Wanted, 600 a year: the sleeve that guides a pallet truck's sprung drive unit on an upright post. Heights count from the top of the unit's plate.

- **Plate:** 19.05 mm thick, with a 32 mm hole and four 6.6 mm holes round it on a 48 mm circle, open from below.
- **Post:** 19.96 mm, hard and ground. Its shoulder, 34 mm wide with a 1.5 mm fillet, stands at -28 mm, and the unit rests on it.
- **Bracket:** at +112 mm, fixed to the truck. After 12 mm of travel the sleeve has to stop against it.
- **Spring:** 53 mm outside, 33 mm inside, 100 mm long as fitted, between sleeve and bracket.

Braking loads the guide with up to 4.8 kN at its lower end and 3.6 kN at its upper end. Nobody will grease it.

The side loads form a couple, so the bearings should lie far apart. The sleeve runs from -28 to +100 mm and has a dry lined bush, 20 mm long, at each end. The lower one then bears 4,800 / (20 x 20) = 12 MPa. Between them the bore is 20.5 mm and clears the post.

Both ends are also stops. The lower face rests on the post's shoulder, with its bush sunk 2 mm to miss the fillet. The upper face meets the bracket after exactly 12 mm.

A 12 mm flange, 62 mm wide, lies on the plate and carries the spring, which leaves it the 100 mm it needs. The flange has four M6 threads, so the screws come from below and no head lies under the spring. Above it the sleeve is 31 mm thick, 1 mm a side inside the coils.

It is turned from S235 bar; the bushes do the sliding, so nothing needs hardening. A 31.96 mm spigot centres it in the plate.

The model, in FreeCAD:

```python
"""Guide sleeve. A slip fit in the drive plate, to which its flange is screwed at z = 0; its top meets the spring bracket on a bump."""

import math
import FreeCAD as App
import Part
from FreeCAD import Vector

T19 = 19.05
PLAY = 0.04  # off turned pins that turn or slide
LEAD = 0.5  # chamfer at the mouths of reamed holes and seats


def polar(r, angle):
    return r * math.cos(math.radians(angle)), r * math.sin(math.radians(angle))


BUSH = 23
GEAR_Z = 258
GEAR_H = 20
SLEW_H = 22
SLEW_Z = GEAR_Z + GEAR_H + 2
SLEW_RECESS = 3
PLATE_Z = SLEW_Z + SLEW_H - SLEW_RECESS
PLATE_TOP = PLATE_Z + T19
SLEEVE_SEAT = 32
SLEEVE_Z = 290
SLEEVE_FLANGE = 12
SLEEVE_BORE, SLEEVE_BUSH, BUSH_SUNK, SLEEVE_SCREWS = 20.5, 20, 2, [polar(24, 45 + 90 * k) for k in range(4)]
BUMP = 12
SPRING_FITTED = 100
SPRING_Z = PLATE_TOP + SLEEVE_FLANGE
POST_TOP = SPRING_Z + SPRING_FITTED


def drill(shape, places, d, depth):
    """Holes in the shape, each from its place down z."""
    return shape.cut([Part.makeCylinder(d / 2, depth, place - Vector(0, 0, depth)) for place in places])


def turned(profile):
    """A round piece about z from its half section, (radius, z)."""
    points = [Vector(x, 0, z) for x, z in profile]
    face = Part.Face(Part.makePolygon(points + points[:1]))
    return face.revolve(Vector(0, 0, 0), Vector(0, 0, 1), 360)


low, top, seat, r, free = SLEEVE_Z - PLATE_TOP, POST_TOP - BUMP - PLATE_TOP, (SLEEVE_SEAT - PLAY) / 2, BUSH / 2, SLEEVE_BORE / 2
bore = [(r + LEAD, top), (r, top - LEAD), (r, top - SLEEVE_BUSH), (free, top - SLEEVE_BUSH), (free, low + BUSH_SUNK + SLEEVE_BUSH), (r, low + BUSH_SUNK + SLEEVE_BUSH), (r, low + LEAD), (r + LEAD, low)]  # the lower bush clears the post's fillet
sleeve = turned([(seat - 0.8, low), (seat, low + 0.8), (seat, 0), (31, 0), (31, SLEEVE_FLANGE), (15.5, SLEEVE_FLANGE), (15.5, top - 0.8), (14.7, top), *bore])
sleeve = drill(sleeve, [Vector(*at, SLEEVE_FLANGE) for at in SLEEVE_SCREWS], 6, SLEEVE_FLANGE)

result = sleeve
Part.show(result)
```
